Needed 3,000 times a year, this is the forearm of a laboratory electrode arm; it carries 1.5 N of probes and may be pushed with 8 N at its end. Measured from the elbow pivot (x along the link, z up), it turns on a 4 mm steel bush in a 23.6 mm wide fork, clamped at 230 N through a 12×1 mm friction washer bonded to each flank, and holds 3 mm pressed pins at (155, 0) for the probe holder's 17 mm wide knuckle and at (10, 1) for a balance spring. A parallel bar 17 mm wide, pivoted 12.5 mm below and 2.5 mm ahead of the elbow pivot when seen level, must swing up inside it, and an upright wall 8 mm behind that pivot must stop it at 33.5° above level and 31.5° below.

The parallel bar has to swing into the link, so the section is a channel open at the bottom: 22 mm wide outside and about 17.6 mm inside, with web and flanges 2.2 mm thick. Glass-filled nylon, injection moulded, gives that even wall, and 0.5° of draft lets the core out downward. The top is arched, 14 mm above the pivot line near the middle, which makes room for the bar.

Clamping at 230 N would bend two free flanges inward. Two cross walls, one behind and one ahead of the bush, keep them apart.

The rear ends of the flanges are shaped as horns. The upper ones meet the elbow's wall at 33.5° and the lower ones at -31.5°, each with a short flat that lies true on the wall. Seats 0.3 mm deep and 12.2 mm across place the friction washers, which then stand 23.4 mm apart over their faces. The bush's hole is 4.1 mm and the pin holes are 3 mm.

The part in CadQuery (millimetres):

```python
"""Upper link."""

import cadquery as cq
from math import cos, radians, sin, tan

COVE = 1.2  # radius of the mouldings' inside corners
LOWER = 45
RAISE = 20
UPPER_L = 155
UPPER_ANGLE = 13.5
FLANGE, ARM_DRAFT, EAR = 2.2, 0.5, 4.2
LINK_HALF = 11
PIN_D = 3
BUSH_D = 4
MOULDED = 0.1
UPPER_WEB = [(-2, 9), (70, 14), (150, 5.5)]
HORN = 8
LINK_WALLS = [[(-4.5, -3), (-2.7, -3), (-2.6, 6.8), (-1, 6.8), (-1, 8.8), (-2.8, 8.8), (-4.6, 6.2)], [(3.1, -4), (5, -4), (5.15, 8.5), (2.95, 8.5)]]
WASHER_D = 12
WASHER_SEAT = 0.3
SPRING_PINS = (10, 1), (66, 15)  # on the upper link and on the under bar


def polar(length, angle):
    return length * cos(radians(angle)), length * sin(radians(angle))


def plus(*points):
    return tuple(map(sum, zip(*points)))


def lean(height, angle):
    return height * tan(radians(angle))


def between_flanges(half):
    """The room between two flanges that lie at y = ±half; it is a flange narrower at height 0, and closes upward by the draft."""
    low, high = (half - FLANGE + lean(z, ARM_DRAFT) for z in (60, -60))
    return (
        cq.Workplane("YZ", origin=(-200, 0, 0))
        .polyline([(-low, -60), (low, -60), (high, 60), (-high, 60)])
        .close()
        .extrude(400)
    )


def side(half):
    """The plane of a side view (x, z) at y = half; it extrudes toward -y."""
    return cq.Workplane("XZ", origin=(0, half, 0))


def across(points, half):
    """A side view (x, z), drawn out to y = ±half."""
    return side(half).polyline(points).close().extrude(2 * half)


def band(upper, lower, half):
    """The room between two arcs, drawn out to y = ±half."""
    return (
        side(half)
        .moveTo(*upper[0])
        .threePointArc(upper[1], upper[2])
        .lineTo(*lower[2])
        .threePointArc(lower[1], lower[0])
        .close()
        .extrude(2 * half)
    )


def sunk(arc, depth):
    return [(x, z - depth) for x, z in arc]


def crown_edges(body):
    """The two long edges of its curved top."""
    return body.faces("%CYLINDER").faces(">Z").edges("not |Y")


def channel(web, flange, half, bores):
    """A curved link: a web on top with broken edges, and two flanges that run into it with a radius."""
    room = band(sunk(web, FLANGE), sunk(web, 20), half).intersect(between_flanges(half))
    room = crown_edges(room).fillet(COVE)
    top = band(web, sunk(web, FLANGE + 1.5 * COVE), half)
    top = crown_edges(top).chamfer(0.8).cut(room)
    link = flange.cut(between_flanges(half)).union(top)
    for x, z, d in bores:
        link = link.cut(side(20).center(x, z).circle(d / 2).extrude(40))
    return link


def horn(lift, *heights):
    """The points of the upper link that lie on the elbow's wall at this lift, by their heights over the pivot."""
    angle = UPPER_ANGLE + lift
    return [plus(polar(HORN, 180 - angle), polar(height, 90 - angle)) for height in heights]


def washer_seat(half, flank):
    """In one flank of a link (1 or -1), round its friction pivot."""
    radius, depth = (WASHER_D + 0.2) / 2, WASHER_SEAT + 1
    return cq.Workplane(
        obj=cq.Solid.makeCone(
            radius,
            radius + lean(depth, 3),
            depth,
            pnt=cq.Vector(0, flank * (half - WASHER_SEAT), 0),
            dir=cq.Vector(0, flank, 0),
        )
    )


flange = (
    band(sunk(UPPER_WEB, 1.2), [(-2, -7), (78, 1.5), (150, -3.5)], LINK_HALF)
    .union(across([(0, 7.5), (-1.8, 8.8), *horn(RAISE, 6, 3), (-7.3, 0), *horn(-LOWER, -4.5, -7), (5, -6), (5, 0)], LINK_HALF))
    .union(across([(145, 4), (145, -2.5), (UPPER_L, -EAR), (UPPER_L, EAR)], LINK_HALF))
    .union(side(LINK_HALF).center(UPPER_L, 0).circle(EAR).extrude(2 * LINK_HALF))
)
link = channel(UPPER_WEB, flange, LINK_HALF, [(0, 0, BUSH_D + MOULDED), (*SPRING_PINS[0], PIN_D), (UPPER_L, 0, PIN_D)])
for wall in LINK_WALLS:
    link = link.union(across(wall, LINK_HALF - FLANGE / 2))
for flank in (1, -1):
    link = link.cut(washer_seat(LINK_HALF, flank))

result = link
```
